- One side of a spade rudder behind a propeller. It is bonded to a mirrored half on the blade's middle plane, round a stock.
- Datum: stock axis at the hull's seam plane.
- The stock is 20 mm in diameter and ends 420 mm down. Two pins of 6 mm cross it, 240 and 380 mm down, reaching from 16 mm ahead of the axis to 44 mm aft.
- Above the blade, a bush of 36 mm diameter ends 186 mm down. The tube that holds it is 40 mm in diameter and ends 184 mm down. The keel there is 179 mm down and rises aft by about 1 mm in 10.
- Propeller shaft end: 81 mm ahead of the axis. Nothing may hang below 600 mm.
- Hard over at 5 knots in the race, the whole blade takes 390 N. It swings 38° each way.
- Salt water, sun. Eight a year.

Splitting the blade on its middle plane gives each half a flat back, so it can be routed from ASA plate. The stock and pins lie in half-round grooves with 0.1 mm for glue, and no deep hole has to be drilled.

The chord is 146 mm, 38 mm ahead of the axis and 108 mm behind. With about a quarter of the blade ahead, the load's lever stays short: 35 mm even at mid-chord, or 14 N m. The two cross pins carry that torque, since a round stock could turn in its glue.

Each half is 14 mm thick at its fullest, close to the stock, which leaves nearly 4 mm of plastic over the groove. The leading and trailing edges keep a 2 mm land, so they are not feathered.

The root passes 1 mm under the bush, then rises about 10 mm with the keel. The tip is 570 mm down, 30 mm inside the limit.

CAD program (CadQuery, mm):

```python
"""Starboard rudder half: x runs aft from the stock's axis, y up from the hull's seam, z to port."""

import math

import cadquery as cq

BOND = 0.2
FOIL_LAND = 2
RUDDER_ROOT = -187
RUDDER_RISE = 11
RUDDER = ((RUDDER_ROOT + RUDDER_RISE, -38, 108, 14), (-570, -38, 108, 14))
STOCK_D, STOCK_Z, ARM_Z, ARM_D, ARM_X = 20, (-420, 70), (-240, -380), 6, (-16, 44)
RUDDER_TUBE_D = 40


def foil_poles(row):
    _, lead, trail, half = row
    return [
        (lead + (trail - lead) * u, -FOIL_LAND - (half - FOIL_LAND) * v)
        for u, v in ((0, 0), (0.08, 1.5), (0.45, 1.15), (1, 0))
    ]


def half_foil(rows):
    top, lead, trail, _ = rows[0]
    return (
        cq.Workplane("XZ", origin=(0, top, 0))
        .moveTo(lead, 0)
        .lineTo(lead, -FOIL_LAND)
        .bezier(foil_poles(rows[0]))
        .lineTo(trail, 0)
        .close()
        .extrude(top - rows[1][0])
    )


RUDDER_GROOVES = [
    ((0, RUDDER_ROOT + 20), (0, STOCK_Z[0]), STOCK_D + BOND),
    *(((ARM_X[0], z), (ARM_X[1], z), ARM_D + BOND) for z in ARM_Z),
]


def groove(start, end, d):
    way = cq.Vector(*end) - cq.Vector(*start)
    length, r = way.Length, d / 2
    k = r * math.sqrt(0.5)
    plane = cq.Plane(origin=(*start, 0), xDir=way, normal=way.cross(cq.Vector(0, 0, 1)))
    return (
        cq.Workplane(plane)
        .moveTo(-r, 0)
        .threePointArc((-k, k), (0, r))
        .lineTo(length, r)
        .threePointArc((length + k, k), (length + r, 0))
        .close()
        .revolve(360, (0, 0, 0), (1, 0, 0))
    )


def rudder_blank():
    top, lead, trail, _ = RUDDER[0]
    # the root clears the bush and then rises with the keel
    root = (
        cq.Workplane("XY")
        .polyline([
            (lead - 1, RUDDER_ROOT),
            (RUDDER_TUBE_D / 2 + 5, RUDDER_ROOT),
            (trail + 1, top - 0.5),
            (trail + 1, 0),
            (lead - 1, 0),
        ])
        .close()
        .extrude(20, both=True)
    )
    return half_foil(RUDDER).cut(root)


blade = rudder_blank()
for bar in RUDDER_GROOVES:
    blade = blade.cut(groove(*bar))

result = blade
```
